A small high-pressure water pump has three of these, 60,000 a year. A plate slanted at 11 degrees pushes the piston's tail, sliding across it, and a spring returns it. The stroke is 7.8 mm at up to 3,600 rpm; water pushes back with up to 200 bar.

Distances run along the axis from the tail at its lowest position. A 12 mm guide bore, in oil, runs from 17.5 to 49.8. An oil seal follows, then a water seal from 65.5 to 70.5, both for a 12 mm rod. The cylinder's closed end is at 86.5.

The spring pushes on a washer 24 mm across, 1.5 mm thick, with a 12.2 mm bore. A DIN 6799 size 9 clip holds the washer. It must not strike the guide. The front end runs in tap water.

One end rubs on a hard plate and the other runs in water through a seal, so the steel must be both hard and stainless: 420 at 52 HRC, ground to 11.97 mm for the 12 mm guide.

The length is 75 mm. At the lowest position the full diameter ends at 73, 2.5 mm beyond the water seal, so the tapered end never enters it. At the top the piston stops 3.7 mm short of the cylinder's end. The taper, down to 10.5 mm, lets it slip into the seals.

The tail is a dome of 20 mm radius. On an 11 degree slant it touches 3.8 mm off the axis, inside the 6 mm edge. At 200 bar the slant pushes sideways with 2.26 kN x tan 11° = 0.44 kN, which the guide takes.

The clip's groove ends 7.1 mm from the tail. The washer then rises to 16.4, 1.1 mm short of the guide.

Ends and groove are turned on bar, which is then hardened and ground.

The part in CadQuery (millimetres):

```python
"""Piston."""

from math import sqrt
import cadquery as cq

PISTON_D = 12
PISTON_L = 75
DOME_R = 20
CLIP_AT = 7.1

radius = (PISTON_D - 0.03) / 2


def dome_z(r):
    """Height of the dome's surface at radius r."""
    return DOME_R - sqrt(DOME_R**2 - r**2)


rim_z = dome_z(radius)
dome_top = rim_z - 0.02
dome_edge = sqrt(DOME_R**2 - (DOME_R - dome_top)**2)

piston = (
    cq.Workplane("XZ")
    .moveTo(0, 0)
    .threePointArc((dome_edge / 2, dome_z(dome_edge / 2)), (dome_edge, dome_top))
    .lineTo(radius * dome_top / rim_z, dome_top)  # small step behind the dome
    .lineTo(radius, rim_z)
    .lineTo(radius, PISTON_L - 2)
    .lineTo(10.5 / 2, PISTON_L)
    .lineTo(0, PISTON_L)
    .close()
    .revolve(360, (0, 0, 0), (0, 1, 0))
)

# DIN 6799 groove
groove = (
    cq.Workplane("XY", origin=(0, 0, CLIP_AT - 1.15))
    .circle(PISTON_D)
    .circle(9 / 2)
    .extrude(1.15)
)

result = piston.cut(groove)
```
